Players grip this piece to push, pull and spin a foosball rod, often with sweaty hands and for hours. It goes on the plain end of a 16 mm chromed steel tube, which can enter it by 92 mm, and must not slip when the rod is slammed home with 500 N or leaned on with 200 N. When a rod is changed, the handle stays on and passes through a 38 mm hole in a 27 mm wall. Eight go on each table, 16,000 a year.

Grip on the hand and grip on the tube both call for a soft, tough plastic, so the handle is moulded in polyurethane (TPU) of about 95 Shore A. It needs no screw or glue: the bore is 15.6 mm, 0.4 under the tube, and 92 mm deep. To hold 500 N over some 88 mm of contact takes a pressure of 500 / (4,420 x 0.3) = 0.38 MPa, which a pull test must confirm. The first 4 mm of the bore are flared, to start it on the tube.

At 33 mm across, the body fills the palm and still passes the 38 mm hole. It narrows to a 22 mm neck for thumb and finger, which leaves 3.2 mm of wall, and ends in a 29 mm lip that stops the hand from sliding off toward the table. Six flutes, 1.2 mm deep, help the fingers to twist. They are shallow and run out at the butt, so a mould split along the axis can release them.

The part in FreeCAD (millimetres):

```python
"""Handle. The mouth is at z = 0."""

import math

import FreeCAD as App
import Part
from FreeCAD import Vector

ROD_D = 16
HANDLE_L, HANDLE_D, HANDLE_NECK, HANDLE_LIP = 100, 33, 22, 29
HANDLE_DEPTH, HANDLE_GRIP, HANDLE_LEAD = 92, 0.4, 4  # the bore is this much under the rod, and is pressed on
HANDLE = [(HANDLE_LIP, 0, 2), (HANDLE_LIP, 4, 2), (HANDLE_NECK, 10, 8), (HANDLE_NECK, 27, 60), (HANDLE_D, 57, 40), (HANDLE_D, HANDLE_L, 11)]
FLUTES, FLUTE_R, FLUTE_DEPTH, FLUTE_FROM = 6, 9, 1.2, 62

ORIGIN, Z = Vector(0, 0, 0), Vector(0, 0, 1)


def turned(wire):
    return Part.Face(wire).revolve(ORIGIN, Z, 360)


def handle_bore():
    """Flared at its mouth, to start on the rod."""
    r = (ROD_D - HANDLE_GRIP) / 2
    points = [(0, 0), (r + 1, 0), (r, HANDLE_LEAD), (r, HANDLE_DEPTH), (0, HANDLE_DEPTH), (0, 0)]
    return turned(Part.makePolygon([Vector(x, 0, z) for x, z in points]))


def rounded_profile():
    """The outline from the axis round to the axis, each corner of HANDLE rounded to its radius."""
    corners = [ORIGIN, *(Vector(d / 2, 0, z) for d, z, _ in HANDLE), Vector(0, 0, HANDLE_L)]
    edges = []
    start = corners[0]
    for i, (_, _, radius) in enumerate(HANDLE, 1):
        corner = corners[i]
        u = (corner - corners[i - 1]).normalize()
        v = (corners[i + 1] - corner).normalize()
        half = u.getAngle(v) / 2
        setback = radius * math.tan(half)
        first = corner - u * setback
        middle = corner + (v - u).normalize() * (radius / math.cos(half) - radius)
        last = corner + v * setback
        edges.append(Part.LineSegment(start, first).toShape())
        edges.append(Part.Arc(first, middle, last).toShape())
        start = last
    edges.append(Part.LineSegment(start, corners[-1]).toShape())
    edges.append(Part.LineSegment(corners[-1], corners[0]).toShape())
    return Part.Wire(edges)


bore = handle_bore()

foot = Vector(HANDLE_D / 2 + FLUTE_R - FLUTE_DEPTH, 0, FLUTE_FROM)
flute = Part.makeCylinder(FLUTE_R, HANDLE_L / 2, foot).fuse(
    Part.makeSphere(FLUTE_R, foot, Z, -90, 0, 360)
)
flutes = [flute.rotated(ORIGIN, Z, 30 + i * 360 / FLUTES) for i in range(FLUTES)]

handle = turned(rounded_profile())
for tool in flutes:
    handle = handle.cut(tool)
handle = handle.cut(bore)

result = handle
Part.show(result)
```
